A PVC slurry trough lies with a lip, 6 thick, on a steel ring, and the six M10 screws that hold this ring to its posts pass through the lip too. The joint lifts a heavy plate, 733 N to a screw, and must not slacken as the plastic creeps. Design the part that goes between each screw and the lip. The lip has 14.5 holes and the ring 11 holes; the screw's head is 16 across, and the trough's edges leave 26 free round it. Everything is wet with alumina slurry. We need 360 a year.

PVC under a tight screw flows and lets the joint go loose. A metal sleeve through the lip gives the force a path from screw head to steel ring. It is turned and parted from 304 bar, which stands the slurry.

The shank is 14 in diameter and 6.2 ± 0.05 long, for a lip of 6 ± 0.1, so that it always stands on the ring; the trough has 0.05 to 0.35 of play under the collar. A shank of exactly the lip's thickness would leave nothing for tolerance: on a lip only 0.1 thicker, the collar would have to squeeze 149 mm² of PVC with some 7 kN before the foot met the ring, and the joint would slacken as the plastic creeps. A collar of 20, 2 thick, spreads over the plastic and keeps the trough from lifting, and stays within the 26 free. The bore of 10.5 passes the screw.

The foot is the weak place: round the ring's 11 hole it bears on only about 46 mm². At a screw force of 6 kN that is 130 MPa, so the screw should be tightened to about that and not to its own limit. It is still eight times the 733 N.

The part in CadQuery (millimetres):

```python
"""Trough sleeve. Takes the M10 screw's load past the plastic, which its collar holds down"""

import cadquery as cq

TROUGH_LIP = 6
LIP_PLAY = 0.2  # the shank, 6.2 ± 0.05, stands on the ring even in a lip of 6.1
TROUGH_SLEEVE_D = 14
SLEEVE_COLLAR = (20, 2)


result = (
    cq.Workplane("XY")
    .circle(TROUGH_SLEEVE_D / 2)
    .extrude(TROUGH_LIP + LIP_PLAY)
    .faces(">Z")
    .workplane()
    .circle(SLEEVE_COLLAR[0] / 2)
    .extrude(SLEEVE_COLLAR[1])
    .faces("<Z or >Z")
    .edges()
    .chamfer(0.3)
    .faces(">Z")
    .workplane()
    .hole(10.5)
)
```
